When a short circuit pulls in a breaker's armature, this part carries the blow through the fixed core to the trip lever. 60,000 a year are needed.

From the armature's front face, along its axis:
- Armature: a blind seat 2.5 mm in diameter and 2 mm deep in that face. The part must stay in it.
- Magnetic gap between armature and core: 2 mm, which is also the stroke. Nothing may bridge it magnetically.
- Return spring round the part: 1.9 mm inside diameter.
- Core: bore 1.8 mm at its narrowest.
- Trip lever: its paddle stands 18.0 mm ahead with the breaker on, and must be moved by the time the armature has travelled 1.7 mm.
- Tripping takes 35 Nmm at the lever, on an arm of 6.5 mm.

The force is small, 35 / 6.5 = 5.4 N, but the part crosses the magnetic gap. A steel pin would lead flux round the gap and weaken the pull, so it is moulded in PBT-GF30.

The shaft is 1.5 mm in diameter, to run free in the 1.8 mm bore and inside the spring. It is 17.7 mm long, which leaves 0.3 mm to the paddle: the lever is not touched while the breaker is on, and most of the stroke is still left to turn it. Euler's load for that length, pinned at both ends and with E about 9,000 MPa, is some 70 N, so buckling is no concern.

The head is 2.58 mm in diameter and 2 mm long. It presses into the armature's seat with 0.08 mm of interference, and a rounded edge leads it in. The mould parts along the axis.

CAD program (build123d, mm):

```python
"""Striker. Of plastic, so that no flux goes round the air gap"""

from build123d import *

STRIKER_SEAT = (2.5, 2)
Y = Plane.XZ


def poly(*corners):
    """A closed outline; a corner's third number is its radius."""
    with BuildSketch() as sketch:
        Polygon(*[c[:2] for c in corners], align=None)
        for x, y, radius in (c for c in corners if len(c) == 3):
            fillet(sketch.vertices().sort_by_distance((x, y, 0))[0], radius)
    return sketch.face()


def round_piece(*profile):
    with BuildPart() as piece:
        revolve(Y.location * poly(*profile), Axis.Z)
    return piece.part


d, deep = STRIKER_SEAT

result = round_piece((0, -17.7), (0.75, -17.7), (0.75, 0), (d / 2 + 0.04, 0), (d / 2 + 0.04, deep, 0.3), (0, deep))
```
